Two links drive the moving bar of a disconnector, and each needs a spacer on either side to keep it near its place along the bar. The bar is 7.94 mm in diameter. Between the ends of two insulating sleeves, each about 12.5 mm across with a mouth of 8.7 or 9.0 mm, there are 31 mm of free bar. A steel link 2.66 mm thick, with an eye 16 mm across, sits within 1.5 mm of the middle and must keep a few millimetres of side play. The spacers see only light end thrust and may turn freely. They work indoors, beside live parts at up to 380 V. At four per switch, 12,000 are needed yearly.

With so little load, the spacer can be a plain moulded ring. I use glass-filled flame-retardant polyamide because it sits beside the insulating sleeves and adds no metal near the live parts.

Each is 12 mm long. Two of them and the link take 26.7 of the 31 mm, so the link has 4.3 mm of total play and nothing binds.

The outside is 12 mm across, enough to bear on both the sleeve's end and the link's eye. The bore starts at 8.14 mm for a slip fit and widens toward the larger end. Bore and outside both have 0.6° of draft in the same sense, which keeps the wall at 1.8 mm throughout.

The part in OpenSCAD (millimetres):

```openscad
// Collar.

$fn = 96;

PLAY = 0.2;
CORE_D = 7.938;
DRAFT = 0.6;
COLLAR_D = 12;
COLLAR_L = 12;

taper = COLLAR_L * tan(DRAFT);
bore_r = (CORE_D + PLAY) / 2;

// The outside narrows from z = 0; the bore, a slip fit on the
// tie bar's core, opens toward its mouth at z = 0.
rotate_extrude()
    polygon([
        [bore_r + taper, 0],
        [COLLAR_D / 2, 0],
        [COLLAR_D / 2 - taper, COLLAR_L],
        [bore_r, COLLAR_L]
    ]);
```
